This part carries a model car wheel on the shaft of a gearmotor and turns it in both directions. All distances run outward from the gearbox face.

- Shaft: 4 mm D, 3.5 mm over the flat; the flat starts at 4 mm and the shaft ends at 12.5 mm.
- Motor screw heads stand up to 3.7 mm, beside the shaft.
- Wheel: hexagon socket, 12.3 mm across flats and 6 mm deep, its floor 23 mm out. An M4 x 10 screw on the axis holds the wheel on, through a 3 mm web and a 0.8 mm washer.
- Torque 0.39 N m rated, 0.78 N m peak; bumps of 35 N across the shaft.
- Must come off the shaft with hand tools.
- Sixteen a year, for dry indoor use.

Starting from 12 mm hexagon bar, the drive for the wheel socket needs no milling. I turn the hub from free-cutting brass C360, which also taps cleanly.

It is 18 mm long and sits from 5 to 23 mm, clear of the screw heads and against the socket's floor. The hexagon is 8 mm long, so 6 mm drive the wheel and 2 mm stay outside. Its corners are turned off at both ends to help it in.

The inner 10 mm are turned to an 11 mm collar. The shaft enters a reamed 4 mm bore by 7.5 mm. An M3 cross hole 4 mm from the end takes a set screw near the middle of that length. From the flat, 1.5 mm off the axis, to the collar's surface is 4 mm, so an M3 x 4 screw ends flush.

From the wheel end the axis is tapped M4. The wheel screw enters 6.2 mm and stops 4.3 mm short of the shaft.

The model, in build123d:

```python
"""Hub. Reamed for the 4 mm D-shaft at z = 0, tapped M4 in the 12 mm wheel hexagon."""

from math import sqrt
from build123d import *

UP = (Align.CENTER, Align.CENTER, Align.MIN)
M3 = 3
SHAFT_D = 4
HUB_L = 18
HUB_D = 11
HUB_AF = 12
HUB_HEX_L = 8
HUB_CHAMFER = 0.5
HUB_SET_AT = 4


def hexagon_bar(af, length, chamfer_by):
    """Hexagon bar with its corners turned off at both ends."""
    corner = af / sqrt(3)
    with BuildPart() as bar:
        with BuildSketch():
            RegularPolygon(af / 2, 6, major_radius=False)
        extrude(amount=length)
        with BuildSketch(Plane.XZ):
            inner, outer, rise = corner - chamfer_by, corner + chamfer_by, 2 * chamfer_by
            Polygon((0, 0), (inner, 0), (outer, rise), (outer, length - rise), (inner, length), (0, length), align=None)
        revolve(axis=Axis.Z, mode=Mode.INTERSECT)
    return bar.part


with BuildPart() as hub:
    Cylinder(HUB_D / 2, HUB_L - HUB_HEX_L, align=UP)
    chamfer(hub.edges().sort_by(Axis.Z)[0], HUB_CHAMFER)
    with Locations((0, 0, HUB_L - HUB_HEX_L)):
        add(hexagon_bar(HUB_AF, HUB_HEX_L, 2 * HUB_CHAMFER))
    Hole(SHAFT_D / 2)
    chamfer(hub.edges().filter_by(GeomType.CIRCLE).group_by(Axis.Z)[0].sort_by(SortBy.RADIUS)[0], 0.3)
    with BuildSketch(Plane.XZ):
        with Locations((0, HUB_SET_AT)):
            Circle(M3 / 2)
    extrude(amount=HUB_D, mode=Mode.SUBTRACT)

result = hub.part
```
